When a surge cartridge wears out, a strip lets go and this lever swings down 28°. It must put a barrier into the electrical break and change the signal in the window.

From the pivot, a Ø2.4 pin (forward, up; x across, mm):
- Until release the strip holds an edge at up −5, forward 19.5 to 28.5.
- Bare joint: same forward range, up −9.8 to −6.8. Afterwards the way round the barrier is 8 or more.
- The barrier runs between x −1.1 and −3.2; the case ends at x −7.6.
- Window: x ±4, up 7.5 to 11.5. Cover it all in green before, none after. The signal's path lies between radii 42.9 and 44.4. Behind it a fixed red plate crosses the whole case, forward 38.8 to 39.8, up 6.9 to 12.1; the lever must clear it.
- Stop: a post at forward 36.3, up −18.1, Ø2.4 where the lever strikes it. A spring hooked there pulls 3.2 N, then 0.9 N on the stop; the blow is 36 mJ.
- 1000 V, arc nearby, 70 °C.
- 300,000 a year.

Barrier, signal and spring arm move together, so they are one moulding in green PBT-GF30 V0, which insulates and does not feed a flame.

The barrier is a plate 1.2 thick. After the swing its edge lies about 5.5 beyond the joint, and the way round is 5.5 + 1.2 + 5.5 = 12.

The spring's peg sits 34 forward and 15 up. The spring pulls there on an arm of 35. With the weaker spring asked for below, that gives about 13 N·mm at first and still 3.7 on the stop, where the lever's own weight makes at most 0.4. The strip holds the lever with about 0.5 N.

The flag is a curved wall 1 thick at radius 43.1. It is 10 wide and reaches from 2.3 to 12.5 up, so it overlaps the window on every side. After the swing its top is at −8.3.

An arm 4.2 wide with a gusset carries the flag and meets the post. With the brief's spring of 3.2 N, its fillet sees an estimated 165 MPa or more in that single blow. PBT-GF30 breaks at about 130, and at about 80 when it is at 70 °C, so the arm is likely to crack. The red plate above it and the spring beside it leave no room for a thicker arm. The spring's designer is therefore asked for a ninth of the pull, 0.36 N at first and 0.1 N on the stop, which 0.2 wire gives in about 20 coils of Ø4. The blow is then 4 mJ, and the stress, which goes with the root of the energy, falls to a third, about 55 MPa or more. A quarter of the pull would still leave 83. The price is that the barrier takes three times as long to drop. A trip test at 70 °C must prove the arm, and that the barrier still drops fast enough. A long hub, 4.8 across, keeps the lever square on its pin.

CAD program (build123d, mm):

```python
"""Trip lever. Carries the green flag. Once the strip has let go, the lever's plate swings between the strip and the bare joint as an arc shield.

x runs across from the middle of the case, y forward and z up. The pivot is at y 13.5, z 0, so y is 13.5 more than the brief's forward sizes.
"""

from build123d import *

PITCH = 18
HALF = PITCH / 2
DRAFT = 0.5
PLAY = 0.2
FIT = 0.1
CART_HALF = HALF - PLAY
CART_FRONT = 62.1
CART_FLOOR = 1.2
CART_INSIDE = CART_HALF - CART_FLOOR
DECK = -1.1  # top of the partition, on which the lever rides
PIVOT_Y = 13.5
PIVOT_D = 2.4
HUB_D = 4.8
LEVER_T, LEVER_X = 1.2, DECK - FIT
SHIELD_Z, SHIELD_Y = (-5, 17.8), 52.4
ARM_Z, ARM_Y, ARM_R = (2.3, 6.5), (51.6, 53.8), 0.8  # the arm carries the flag and strikes the stop; it needs the spring of 0.36 N
GUSSET_TIP = (55.4, 12)
FLAG_R, FLAG_T, FLAG_TOP, FLAG_HALF = 43.1, 1, 12.5, 5
POST_D = 2.4
PEG_Y = 47.5
PEG_Z = 15


def span(u0, u1, v0, v1, r=0, mode=Mode.ADD):
    """A rectangle between two pairs of sizes."""
    with Locations(((u0 + u1) / 2, (v0 + v1) / 2)):
        if r:
            RectangleRounded(abs(u1 - u0), abs(v1 - v0), r, mode=mode)
        else:
            Rectangle(abs(u1 - u0), abs(v1 - v0), mode=mode)


def outline(corners, mode=Mode.ADD):
    """A polygon; a third number at a corner is its radius."""
    face = Face(Wire.make_polygon([corner[:2] for corner in corners]))
    for u, v, r in [corner for corner in corners if len(corner) == 3]:
        face = face.fillet_2d(r, [face.vertices().sort_by_distance((u, v))[0]])
    add(face, mode=mode)


def side(x):
    """The plane of a sketch in y and z."""
    return Plane.YZ.offset(x)


def extrude_drafted(amount, mode=Mode.ADD):
    """Extrudes a side sketch along x, the way that the piece's mould opens, narrowing by the draft."""
    for prism in extrude(amount=amount, dir=(1, 0, 0), mode=Mode.PRIVATE).solids():
        ends = prism.faces().filter_by(Plane.YZ).sort_by(Axis.X)
        root = Plane(ends[0 if amount > 0 else -1].center(), z_dir=(amount, 0, 0))
        add(prism.draft(prism.faces() - ends, root, DRAFT), mode=mode)


def sketch_flag():
    with Locations((PIVOT_Y, 0)):
        Circle(FLAG_R + FLAG_T)
        Circle(FLAG_R, mode=Mode.SUBTRACT)
    span(PEG_Y, CART_FRONT, ARM_Z[0], FLAG_TOP, mode=Mode.INTERSECT)


tip = PIVOT_Y + FLAG_R + FLAG_T / 2
with BuildPart() as lever:
    with BuildSketch(side(LEVER_X)):
        outline([
            (PIVOT_Y, -2), (20, SHIELD_Z[0], 3), (46, SHIELD_Z[0], 2), (SHIELD_Y, -2, 2), (SHIELD_Y, ARM_Z[0], POST_D / 2), (tip, ARM_Z[0]),
            GUSSET_TIP, (ARM_Y[1], ARM_Z[1], ARM_R), (ARM_Y[0], ARM_Z[1], ARM_R),
            (PEG_Y + 1, SHIELD_Z[1], 2), (36, SHIELD_Z[1], 5), (26, 13, 5), (PIVOT_Y, 2)])
    extrude(amount=-LEVER_T, dir=(1, 0, 0))
    with BuildSketch(side(LEVER_X)):  # hub and spring peg
        with Locations((PIVOT_Y, 0)):
            Circle(HUB_D / 2)
        with Locations((PEG_Y, PEG_Z)):
            Circle(POST_D / 2 + FIT / 2)
    extrude_drafted(PLAY - CART_INSIDE - LEVER_X)
    for reach in (FLAG_HALF, -FLAG_HALF):
        with BuildSketch(side(LEVER_X)):
            sketch_flag()
        extrude_drafted(reach - LEVER_X)
    with Locations(side(LEVER_X)):
        with Locations((PIVOT_Y, 0)):
            Hole((PIVOT_D + PLAY) / 2)

result = lever.part
```
